Each arm of a small bowing figure swings on a 2 mm shoulder axle and holds one end of a plate that forms the hands. Measured from the axle, the hand plate's tab is centred 23 mm along the arm; it is 5 mm wide, 2.5 thick and 2.5 long, and lies at 45 degrees to the arm's length. A push rod hangs on the hand plate, and with the motor stalled and the rod square to its crank it can load each arm with about 1.6 N. The arm must turn freely on its axle, while the hand plate must not turn in the arm. The figure is part of a wooden kit, and 40,000 arms are needed a year.

The arm needs one free joint and one fixed joint, both in a flat piece, so it is laser-cut from 2.5 mm plywood.

The shoulder hole is 2.3 mm for the 2 mm axle. The hand plate's slot is 4.9 x 2.5 mm, turned 45 degrees, and grips the 5 mm tab by 0.1 mm. A flat tab in a slot can't turn, so the hands keep their angle without glue.

The arm is 10 mm wide with round ends and 36 mm long overall. This leaves 3.85 mm of wood round the axle hole. The slot's corners come within 2.4 mm of the arm's edges; this is the weakest place when the tab is pressed in, though 1.6 N in use is little for it. The end runs 8 mm past the slot's centre, so the slot is closed on all sides.

The model, in FreeCAD:

```python
"""Arm."""

import FreeCAD as App
import Part
from FreeCAD import Vector

PLY = 2.5
SLOT_W = PLY  # passes the thickest sheet of the lot, which is sanded to +0 -0.1; no grip depends on it
TIGHT = 0.1  # every slot and notch is this much shorter than its tab is wide, so that cut edge grips cut edge
SHORT_TAB = 5
RUN_D = 2.3
LIMB_W = 10
ARM_L = 26
HAND_AT = 23
HAND_ANGLE = 45  # to the arm


def slot(shape, length, at, rotation=0):
    """Cuts the slot for a tab of that width."""
    size = length - TIGHT
    tool = Part.makeBox(size, SLOT_W, PLY, Vector(-size / 2, -SLOT_W / 2, 0))
    tool.rotate(Vector(0, 0, 0), Vector(0, 0, 1), rotation)
    return shape.cut(tool.translated(at))


r = LIMB_W / 2
outline = Part.Wire([
    Part.LineSegment(Vector(-ARM_L, -r, 0), Vector(0, -r, 0)).toShape(),
    Part.Arc(Vector(0, -r, 0), Vector(r, 0, 0), Vector(0, r, 0)).toShape(),
    Part.LineSegment(Vector(0, r, 0), Vector(-ARM_L, r, 0)).toShape(),
    Part.Arc(Vector(-ARM_L, r, 0), Vector(-ARM_L - r, 0, 0), Vector(-ARM_L, -r, 0)).toShape(),
])
arm = Part.Face(outline).extrude(Vector(0, 0, PLY))
arm = arm.cut(Part.makeCylinder(RUN_D / 2, PLY))
arm = slot(arm, SHORT_TAB, Vector(-HAND_AT, 0, 0), rotation=-HAND_ANGLE)

result = arm
Part.show(result)
```
